Two of these go into each robot wrist, 800 a year, to carry the last axis' drive round a corner: 23 N·m, 45 at peak, at 2,220 rpm, in grease. Each meshes at 90° with a gear of 16 teeth, module 4, 12 mm face and 20° pressure angle. Measured from the crossing of the two axes, it runs in two bearings of 25 x 47 x 12 mm, which begin at 42 and 95.8 mm; beyond them a spur gear with a 17 mm bore and a 5 mm keyway fills the length from 108 to 131 mm, and has to be held endwise.

Gear and shaft are one piece. A separate pinion of 16 teeth would need a bore and keyway under its small root, and one more fit that could run out.

From the teeth outward the diameters only fall, so everything slides on from the far end. A 31 mm shoulder stops the first bearing, a 25 mm journal carries both, and a 17 mm seat takes the spur gear with a light press fit. At 45 N·m the 17 mm seat sees about 47 MPa in torsion, before the keyway's notch.

The seat ends at 130.5 mm, half a millimetre inside the spur gear. An M6 screw with a washer in the shaft's end therefore clamps the gear and not the shaft. The key lies in a closed slot 3 mm deep.

The blank is turned from 16MnCr5, the teeth are milled and then case-hardened, and the journals are ground. The threaded end is kept soft, so that the thread doesn't turn brittle.

CAD program (FreeCAD, mm):

```python
"""J6 shaft bevel."""

import math
import FreeCAD as App
import Part
from FreeCAD import Vector

Z = Vector(0, 0, 1)
ORIGIN = Vector(0, 0, 0)
EDGE = 0.5  # chamfer of turned edges and milled rims
GRIP = 0.04  # on the shaft, for a press fit
LIGHT_JOURNAL = 0.008
KEY_W = 5
KEY_L = 18
KEY_SUNK = 3
KEY_FROM_END = 11.5
KEY_GRIP = 0.02  # off the keyway of a shaft: P9
PRESSURE_ANGLE = 20
BEVEL_BACKLASH = 0.08
BEVEL_MODULE = 4
J6_BEVEL = (16, 12)
TRANSFER_X = 113
TRANSFER_W = 18
TRUNNION_FROM = 42
TRUNNION_TO = 108
B6005 = (25, 47, 12)


def turned(points):
    """An outline of (diameter, height) points, revolved about the Z axis."""
    corners = [Vector(d / 2, 0, z) for d, z in points]
    half = Part.Face(Part.makePolygon(corners + corners[:1]))
    return half.revolve(ORIGIN, Z, 360)


def half_gap(module, teeth, radius, backlash):
    """Half the angle between two involute teeth at a radius."""
    pitch_r, pressure = module * teeth / 2, math.radians(PRESSURE_ANGLE)
    roll = math.acos(min(1, pitch_r * math.cos(pressure) / radius))
    return math.pi / 2 / teeth + backlash / 2 / pitch_r - (math.tan(pressure) - pressure) + math.tan(roll) - roll


def shaft_keyway(d, z):
    x, r = d / 2 - KEY_SUNK, (KEY_W - KEY_GRIP) / 2
    low, high = z - KEY_L / 2 + r, z + KEY_L / 2 - r
    slot = Part.Wire([
        Part.makeLine(Vector(x, r, low), Vector(x, r, high)),
        Part.Arc(Vector(x, r, high), Vector(x, 0, high + r), Vector(x, -r, high)).toShape(),
        Part.makeLine(Vector(x, -r, high), Vector(x, -r, low)),
        Part.Arc(Vector(x, -r, low), Vector(x, 0, low - r), Vector(x, r, low)).toShape(),
    ])
    return Part.Face(slot).extrude(Vector(KEY_W, 0, 0))


TRANSFER_END = TRANSFER_X + TRANSFER_W
STUB_D = 17  # the stubs in the wrist; their gears are keyed, and pressed or screwed on

# A straight bevel gear at 45 degrees, its apex at the origin
teeth, face = J6_BEVEL
cone = BEVEL_MODULE * teeth / math.sqrt(2)
toe = 1 - face / cone


def heel(height, angle=0.0):
    """A point of the back cone, so many modules above the pitch line."""
    radius = cone + height * BEVEL_MODULE
    out = radius * math.cos(angle) / math.sqrt(2)
    return Vector(out, radius * math.sin(angle), cone * math.sqrt(2) - out)


def flank(side):
    foot = cone * (math.cos(math.radians(PRESSURE_ANGLE)) - 1) / BEVEL_MODULE
    return [heel(h, side * half_gap(BEVEL_MODULE, teeth * math.sqrt(2), cone + h * BEVEL_MODULE, BEVEL_BACKLASH))
            for h in (max(foot, -0.75), 0.15, 1.15)]


def tooth_gap():
    root = heel(-1.25)
    left, right = flank(1), flank(-1)
    sections = []
    for size in (toe - 0.06, 1.06):
        a, b = [p * size for p in left], [p * size for p in right]
        sections.append(Part.Wire([
            Part.Arc(a[2], a[1], a[0]).toShape(),
            Part.Arc(a[0], root * size, b[0]).toShape(),
            Part.Arc(b[0], b[1], b[2]).toShape(),
            Part.makeLine(b[2], a[2]),
        ]))
    return Part.makeLoft(sections, True, True)


CROSS_END = TRANSFER_END - 0.5
hub_d = 31
journal_d = B6005[0] + LIGHT_JOURNAL
stub_d = STUB_D + 0.75 * GRIP

tip, back = heel(1), heel(-2)
gear = turned([
    (2 * tip.x * toe, tip.z * toe),
    (2 * tip.x, tip.z),
    (2 * back.x, back.z),
    (hub_d, back.z),
    (hub_d, TRUNNION_FROM - EDGE),
    (hub_d - 2 * EDGE, TRUNNION_FROM),
    (journal_d, TRUNNION_FROM),
    (journal_d, TRUNNION_TO - EDGE),
    (journal_d - 2 * EDGE, TRUNNION_TO),
    (stub_d, TRUNNION_TO),
    (stub_d, CROSS_END - EDGE),
    (stub_d - 2 * EDGE, CROSS_END),
    (0, CROSS_END),
    (0, back.z * toe),
    (2 * back.x * toe - 1, back.z * toe),
    (2 * tip.x * toe - 1, tip.z * toe),
])
# the seam of the turned faces lies in a tooth gap, away from the keyway
gear.rotate(ORIGIN, Z, 180 + 180 / teeth)

gap = tooth_gap()
gear = gear.cut([gap.rotated(ORIGIN, Z, (k + 0.5) * 360 / teeth) for k in range(teeth)])
gear = gear.cut(shaft_keyway(STUB_D, CROSS_END - KEY_FROM_END))

# end screw, M6
gear = gear.cut(Part.makeCylinder(6 / 2, 13, Z * CROSS_END, -Z))

result = gear
Part.show(result)
```
